The user of a hand brace leans on its head while the crank turns beneath. A ring of loose balls carries the thrust, and this part is the track on the crank's side.

Datum: the shoulder on the crank's rod, where the 11 mm rod steps down to a 9.4 mm journal. The part sits against it.
- Fifteen steel balls, 3 mm, on a 14.8 mm circle, greased.
- The opposite track is a flat washer, 21 mm across, with its face 8.6 mm from the datum.
- That washer has a hub, 11.6 mm in diameter, which reaches back to 6.1 mm from the datum and keeps the balls off the journal.
- The balls must not escape outward.
- Thrust 400 N, at hand speed.
- Damp and sawdust; no seal.
- 4,000 a year.

400 N over fifteen balls is 27 N each. On a flat track a 3 mm ball then presses with about 3,100 MPa, so the track must be near 60 HRC. Case-hardening steel 16MnCr5 gives that surface over a tough core. The cup is turned, hardened, then ground on the track.

The washer's face at 8.6 mm less a 3 mm ball puts the track 5.6 mm from the shoulder, and that is also the thickness of solid steel under the balls. The recess is 18 mm in diameter, 0.1 mm clear of the ball ring on each side. Its 1 mm corner radius stays clear of the balls.

The wall rises 2.4 mm, past the balls' middle, so they cannot roll out. It stops 0.6 mm short of the washer, so the two never rub. The outside is 22 mm across and the bore is 9.5 mm, an easy fit on the journal.

The part in CadQuery (millimetres):

```python
"""Ball cup."""

import cadquery as cq

CUP_D = 22
CUP_L = 8
RACE_D, RACE_Z, RACE_R, RACE_BORE = 18, 5.6, 1, 9.5

cup = (
    cq.Workplane("XY")
    .circle(CUP_D / 2)
    .extrude(CUP_L)
    .faces("<Z")
    .edges()
    .fillet(1)
    .faces(">Z")
    .workplane()
    .cboreHole(RACE_BORE, RACE_D, CUP_L - RACE_Z)
)

# outer edge of the race floor
cup = (
    cup.edges(cq.selectors.BoxSelector((-1, -1, RACE_Z - 0.1), (1, 1, RACE_Z + 0.1)))
    .edges(cq.selectors.RadiusNthSelector(-1))
    .fillet(RACE_R)
)

result = cup
```
